- Two of these, face to face in an 83 mm bore, turn a pinion by 90 degrees. 6,000 a year.
- Datum: the head's inner face, on the bore's axis.
- Pinion: 16 teeth, module 2, 20 degrees, 36 mm face. Its axis lies 34.5 mm inside the datum when shut, 59.6 when open. The rack's reference line is 16.6 off the axis.
- Head carries a 78 x 3 O-ring and a split band, 80 bore, 3.5 wide.
- A slide pad, 2.4 thick, lies behind the rack 56 mm inside the datum. Its two keys are 11.5 x 2.4, 5 deep and 18 apart.
- Air: 6 bar on either face in turn, 8 at most; full force against a dead stop.
- Room: the twin's head stands 69 mm inside the datum when shut. A stop swings 22 above the axis. Outward there is 20 at the rim, 40 within 30 mm of the axis.

Head and rack in one A380 die casting save a joint, and at 6,000 a year they pay for the tool. The seven teeth are cast to form; only the ring grooves are turned.

At 6 bar the head pushes with 3.25 kN on the axis, while the pinion holds the rack 16 mm to one side. That 52 N·m bends the rack where it leaves the head, one way and then the other. Two gussets, 7 mm thick and 32 high, tie them together and sweep into the rack with R12. The tooth roots have R0.7 for the same reason.

The head is 82.4 mm across, so band and pad touch the bore and the casting doesn't. Its web is 5 mm with five ribs. Eight pockets core out the rack's back, which avoids a thick lump under the teeth; the last two take the pad's keys. The rack is 65.3 mm long and stops short of the twin's head.

The model, in FreeCAD:

```python
"""Piston."""

import math
import FreeCAD as App
import Part
from FreeCAD import Vector

DRAFT, CORE_DRAFT = 2, 3.5  # on the outside and the inside of die castings
CYLINDER = 83
MOUTH = 95
MODULE, TEETH, SHIFT, BACKLASH, FACE = 2, 16, 0.3, 0.1, 36
PITCH_R, TOOTH_PITCH = MODULE * TEETH / 2, math.pi * MODULE
RACK_LINE = PITCH_R + SHIFT * MODULE
RACK_TIP, RACK_ROOT, ROOT_R = RACK_LINE - MODULE, RACK_LINE + 1.25 * MODULE, 0.35 * MODULE
PISTON_IN, PISTON, HEAD_T, HEAD_WEB, HEAD_RECESS, BOSS, BOSS_END = 34.5, 82.4, 11.5, 5, 70, 26, 22
PISTON_GROOVE, PISTON_BAND = (78, 1.25, 5.25), (80, 6.5, 10.2)  # grooves: diameter, from, to
RACK_LONG, RACK_BACK, RACK_PLATE, SLIDE_WIDE = 65.3, 39, 24, 44
POCKETS, POCKET, POCKET_Z = (-56, -40, -24, -8), (12.5, 8.5), 6.75
GUSSET_LONG, GUSSET_HIGH, GUSSET_T, GUSSET_Z, GUSSET_TOE = 14, 32, 7, 12, 12

ORIGIN, X, Z = Vector(0, 0, 0), Vector(1, 0, 0), Vector(0, 0, 1)


def disc(d, x0, x1):
    """A cylinder on the x axis."""
    return Part.makeCylinder(d / 2, x1 - x0, Vector(x0, 0, 0), X)


def post(d, x0, x1, draft):
    """A boss or cored hole that is d across at x0 and narrows toward x1."""
    high = abs(x1 - x0)
    end_r = d / 2 - high * math.tan(math.radians(draft))
    direction = Vector(1 if x1 > x0 else -1, 0, 0)
    return Part.makeCone(d / 2, end_r, high, Vector(x0, 0, 0), direction)


def groove(d, x0, x1):
    """A groove turned down to d."""
    return disc(MOUTH, x0, x1).cut(disc(d, x0, x1))


def prism(outline, wide):
    """An outline in x and y, extruded to both sides of z = 0."""
    points = [Vector(x, y, -wide / 2) for x, y in outline]
    return Part.Face(Part.makePolygon(points + points[:1])).extrude(Vector(0, 0, wide))


def drafted_block(long, wide, high, draft):
    """A block, long in x and wide in z, that narrows as it rises along y."""
    x, z = long / 2, wide / 2
    inset = high * math.tan(math.radians(draft))
    return Part.makeWedge(
        -x, 0, -z, inset - z, inset - x,
        x, high, z, z - inset, x - inset,
    )


def pocket_outline(r, z):
    """The pocket's outline at height z, where its corners have radius r."""
    x, y = POCKET[0] / 2 - 2.5, POCKET[1] / 2 - 2.5
    return Part.Wire([
        Part.makeCircle(r, Vector(x, y, z), Z, 0, 90),
        Part.makeLine(Vector(x, y + r, z), Vector(-x, y + r, z)),
        Part.makeCircle(r, Vector(-x, y, z), Z, 90, 180),
        Part.makeLine(Vector(-x - r, y, z), Vector(-x - r, -y, z)),
        Part.makeCircle(r, Vector(-x, -y, z), Z, 180, 270),
        Part.makeLine(Vector(-x, -y - r, z), Vector(x, -y - r, z)),
        Part.makeCircle(r, Vector(x, -y, z), Z, 270, 360),
        Part.makeLine(Vector(x + r, -y, z), Vector(x + r, y, z)),
    ])


def make_rack():
    lean = math.tan(math.radians(DRAFT))
    flank = math.tan(math.radians(20))
    section = [
        (-RACK_TIP, FACE / 2 - 4.5 * lean),
        (-RACK_ROOT, FACE / 2),
        (-RACK_ROOT - 20, FACE / 2 - 20 * lean),
        (-RACK_ROOT - 20, 20 * lean - FACE / 2),
        (-RACK_ROOT, -FACE / 2),
        (-RACK_TIP, 4.5 * lean - FACE / 2),
    ]
    points = [Vector(-RACK_LONG, y, z) for y, z in section]
    rack = Part.Face(Part.makePolygon(points + points[:1])).extrude(Vector(RACK_LONG, 0, 0))
    rack = rack.common(disc(2 * RACK_BACK, -RACK_LONG, 0))

    half = TOOTH_PITCH / 4 + BACKLASH / 2 - 1.25 * MODULE * flank
    gap = prism([(-half, 0), (half, 0), (half + 5 * flank, 5), (-half - 5 * flank, 5)], 2 * FACE)
    roots = [
        e for e in gap.Edges
        if abs(e.CenterOfMass.y) < 0.01 and abs(e.CenterOfMass.z) < 0.01
    ]
    gap = gap.makeFillet(ROOT_R, roots)
    for k in range(-5, 3):
        rack = rack.cut(gap.translated(Vector(k * TOOTH_PITCH - PISTON_IN, -RACK_ROOT, 0)))
    flat = PISTON_IN - 2 * TOOTH_PITCH
    rack = rack.cut(Part.makeBox(flat, 5, 2 * FACE, Vector(-flat, -RACK_ROOT, -FACE)))

    # two gussets carry the head's load into the rack
    wall = drafted_block(4 * GUSSET_LONG, GUSSET_T, GUSSET_HIGH, CORE_DRAFT)
    gusset = prism([
        (-RACK_LONG, -RACK_ROOT - GUSSET_T),
        (0, -RACK_ROOT - GUSSET_T),
        (0, GUSSET_HIGH - RACK_ROOT),
        (-GUSSET_LONG, -RACK_ROOT),
        (-RACK_LONG, -RACK_ROOT),
    ], 2 * FACE)
    corner = Vector(-GUSSET_LONG, -RACK_ROOT, 0)
    toe = [e for e in gusset.Edges if e.CenterOfMass.distanceToPoint(corner) < 0.01]
    gusset = gusset.makeFillet(GUSSET_TOE, toe)  # its toe sweeps into the rack
    for z in (-GUSSET_Z, GUSSET_Z):
        rack = rack.fuse(wall.translated(Vector(0, -RACK_ROOT, z)).common(gusset))

    # draft for the two slides that form the rack
    slides = prism([(0, -CYLINDER / 2), (0, CYLINDER / 2), (-1.3, -RACK_ROOT)], SLIDE_WIDE)
    slides = slides.common(disc(PISTON - 2, -5, 5))
    rack = rack.fuse(slides).removeSplitter()

    deep = RACK_BACK - RACK_PLATE
    end_r = 2.5 - deep * math.tan(math.radians(CORE_DRAFT))
    pocket = Part.makeLoft([pocket_outline(2.5, 0), pocket_outline(end_r, deep)], True, True)
    pocket = pocket.makeFillet(1, [e for e in pocket.Edges if e.CenterOfMass.z > deep - 0.01])
    pocket = pocket.rotated(ORIGIN, X, -90)
    for x in POCKETS:
        for z in (-POCKET_Z, POCKET_Z):
            rack = rack.cut(pocket.translated(Vector(x, -RACK_BACK, z)))
    return rack


def make_head():
    head = (
        disc(PISTON, 0, HEAD_T)
        .cut(post(HEAD_RECESS, HEAD_T, HEAD_WEB, CORE_DRAFT + 1))
        .fuse(post(BOSS, HEAD_WEB, BOSS_END, CORE_DRAFT))
        .removeSplitter()
    )
    head = head.makeFillet(1.5, [e for e in head.Edges if abs(e.CenterOfMass.x - HEAD_WEB) < 0.1])
    rib = drafted_block((HEAD_RECESS - BOSS) / 2 + 4, 4.5, HEAD_T - HEAD_WEB - 1, CORE_DRAFT + 1)
    rib = rib.rotated(ORIGIN, Z, -90).translated(Vector(HEAD_WEB, (HEAD_RECESS + BOSS) / 4, 0))
    ribs = [rib.rotated(ORIGIN, X, angle) for angle in (-120, -60, 0, 60, 120)]
    head = head.multiFuse(ribs).removeSplitter()
    return head.cut(post(BOSS - 9, BOSS_END, HEAD_WEB, CORE_DRAFT))


def make_piston():
    return (
        make_rack()
        .fuse(make_head())
        .cut(groove(*PISTON_BAND))
        .cut(groove(*PISTON_GROOVE))
        .removeSplitter()
    )


result = make_piston()
Part.show(result)
```
